We need the output pinion of a small motor that feeds filament. It drives a plastic wheel with 50 teeth, module 0.5, 20° pressure angle and no profile shift, at a centre distance of 15.0 mm. The ratio is 5 to 1.

The shaft is of stainless steel 303 and ends in a stub ground to Ø2.514 to 2.518, 4.0 mm long, that rises from a Ø5 shoulder at z = 0. The wheel's teeth lie between z = 0.5 and 3.5, and nothing may stand beyond z = 5.0. The pinion must not slip at 0.1 N m, which is 40 N at the pitch circle, in either direction. The drive reverses often, in air at 50 °C. Volume is 200,000 a year.

Ten teeth of module 0.5 put the root circle at Ø3.75, which leaves 0.625 mm of wall round the stub. There is no room for a key or a set screw, so the pinion is pressed on.

The bore is Ø2.5, reamed to 2.500 to 2.510, and 0.004 to 0.018 mm tight. I estimate 0.18 N m of grip in the loosest pair, to be tested. In the tightest, 205,000 × 0.018/2.5 = 1,480 MPa, so the softer stub yields, and the bore's skin may too. That calls for a tough steel: 42CrMo4, bought quenched and tempered to 900 MPa, then turned, reamed and hobbed.

The wheel has no profile shift and its centre distance is standard, so the pinion has none either. Ten such teeth need an undercut: if their flanks ran straight towards the centre below the base circle, Ø4.70, the wheel's tips would dig about 0.008 mm into them. So each tooth draws in below Ø4.73 to a neck 0.68 mm wide, and the tips clear it by about 0.002 mm at the closest, just under the involute. The involute that is left gives 1.59 mm of contact along the line of action. The base pitch is 1.48 mm, so the next tooth takes over before the last lets go. The teeth are generated with a standard module 0.5 hob, which cuts this relief itself, in a curve that the model draws with straight lines. With a form factor of 0.2 and the wheel's 3.0 mm of contact, 40/(3 × 0.5 × 0.2) gives 133 MPa at the tooth root. The teeth are 4.0 mm long and overlap the wheel by 0.5 mm at each end. They are thinned by 0.04 mm for backlash.

The model, in FreeCAD:

```python
"""Pinion."""

import math
import FreeCAD as App
import Part
from FreeCAD import Vector

PINION_BORE, SHAFT_EDGE = 2.5, 0.2  # reamed H7
MODULE, PINION_TEETH, PRESSURE_ANGLE, BACKLASH = 0.5, 10, 20, 0.04
PINION_L = 4.0
FORM_R, NECK_X, NECK_W = 2.365, 2.2, 0.68  # the hob's undercut, in straight lines: where the involute starts, and the neck's end and width


def polar(r, angle):
    return Vector(r * math.cos(math.radians(angle)), r * math.sin(math.radians(angle)), 0)


def pinion_outline():
    """Involute teeth without shift, with the hob's undercut and round roots."""
    pitch_r, alpha = MODULE * PINION_TEETH / 2, math.radians(PRESSURE_ANGLE)
    base_r, tip_r, root_r = pitch_r * math.cos(alpha), pitch_r + MODULE, pitch_r - 1.25 * MODULE

    def flank(r):
        roll = math.acos(min(base_r / r, 1))
        return polar(r, math.degrees((math.pi * MODULE / 2 - BACKLASH) / (2 * pitch_r) + math.tan(alpha) - alpha - math.tan(roll) + roll))

    curve = [flank(FORM_R + (tip_r - FORM_R) * (k / 5) ** 2) for k in range(6)]
    involute = Part.BSplineCurve()
    involute.interpolate(curve)

    # the root fillet touches the root circle and the side of the neck
    fillet_r = 0.4 * MODULE
    center_y = NECK_W / 2 + fillet_r
    center = Vector(math.sqrt((root_r + fillet_r) ** 2 - center_y ** 2), center_y, 0)
    root_angle = math.degrees(math.atan2(center.y, center.x))
    neck_start = Vector(center.x, NECK_W / 2, 0)
    neck_end = Vector(NECK_X, NECK_W / 2, 0)

    side = [
        Part.Arc(polar(root_r, root_angle), center + polar(fillet_r, 225 + root_angle / 2), neck_start).toShape(),
        Part.LineSegment(neck_start, neck_end).toShape(),
        Part.LineSegment(neck_end, curve[0]).toShape(),
        involute.toShape(),
    ]
    pitch_angle = 360 / PINION_TEETH
    tip = Part.Arc(curve[-1], Vector(tip_r, 0, 0), Vector(curve[-1].x, -curve[-1].y, 0)).toShape()
    root = Part.Arc(polar(root_r, root_angle), polar(root_r, pitch_angle / 2), polar(root_r, pitch_angle - root_angle)).toShape()

    # counterclockwise, from the root below the tooth to the next tooth
    tooth = [e.mirror(Vector(0, 0, 0), Vector(0, 1, 0)) for e in side] + [tip] + side[::-1] + [root]
    edges = [e.rotated(Vector(0, 0, 0), Vector(0, 0, 1), k * pitch_angle) for k in range(PINION_TEETH) for e in tooth]
    return Part.Face(Part.Wire(edges))


pinion = pinion_outline().extrude(Vector(0, 0, PINION_L))
pinion = pinion.cut(Part.makeCylinder(PINION_BORE / 2, PINION_L))
pinion = pinion.cut(Part.makeCone(PINION_BORE / 2 + SHAFT_EDGE, PINION_BORE / 2, SHAFT_EDGE))

result = pinion
Part.show(result)
```
